Levelling a robot track on a floor that is up to 15 mm out is this part's job. It works in a foot plate 15 mm thick, tapped M30 × 1.5, and stands on a floor plate 18 mm thick whose top lies 2 mm below the foot at the lowest setting. The floor plate has an M16 thread on the same axis, and an M16 × 120 screw must hold the foot down as well as the jack holds it up. With the loaded carriage over the end feet, one jack carries about 7.2 kN. A set screw with a brass pad in the foot's edge presses on the thread to lock it. The fitter turns it with a spanner from above, in a hall with oil mist. 480 are needed a year.

Push and pull have to act on one axis, so the jack is hollow: a 17 mm bore lets the M16 screw pass and draw it onto the floor plate. The weakest section, at the relief, has 325 mm² of steel. Even 40 kN of pull from the M16, far above the 7.2 kN load, gives 123 MPa there, which C45 carries.

The jack is 104 mm long, so the M16 × 120 screw reaches 16 mm into the 18 mm floor plate. The M30 × 1.5 thread is 86 mm long. At the lowest setting 17 mm of it is used, so the foot can rise another 69 mm.

A relief of 26.5 mm diameter and 4 mm length lets the threading tool run out. Above it a hexagon of 27 mm across flats, 14 mm high, is milled from the same bar. The lower end has a 1.5 mm chamfer to start the thread. Blackening leaves the thread's size almost unchanged.

CAD program (OpenSCAD, mm):

```openscad
// Jack screw. Hollow levelling screw; the M16 through it pulls it onto the floor plate.

$fn = 96;

JACK_D = 30;
JACK_L = 104;
JACK_BORE = 17;
JACK_AF = 27;
JACK_HEX_L = 14;
JACK_RELIEF_D = 26.5;
JACK_RELIEF_L = 4;
JACK_THREAD_L = JACK_L - JACK_HEX_L - JACK_RELIEF_L;

r = JACK_D / 2;
bore = JACK_BORE / 2;
relief = JACK_RELIEF_D / 2;
neck = JACK_L - JACK_HEX_L;
eps = 0.01;

// Half section (radius, z) for a revolve about Z.
module turned(profile) {
    rotate_extrude()
        polygon(profile);
}

module jack() {
    difference() {
        turned([
            [bore, 0], [r - 1.5, 0], [r, 1.5], [r, JACK_THREAD_L],
            [relief, JACK_THREAD_L], [relief, neck], [r, neck],
            [r, JACK_L], [bore, JACK_L]
        ]);
        translate([0, 0, neck - eps])
            linear_extrude(JACK_HEX_L + 2 * eps)
                difference() {
                    circle(JACK_D);
                    circle(JACK_AF / 2 / cos(30), $fn = 6);
                }
    }
}

jack();
```
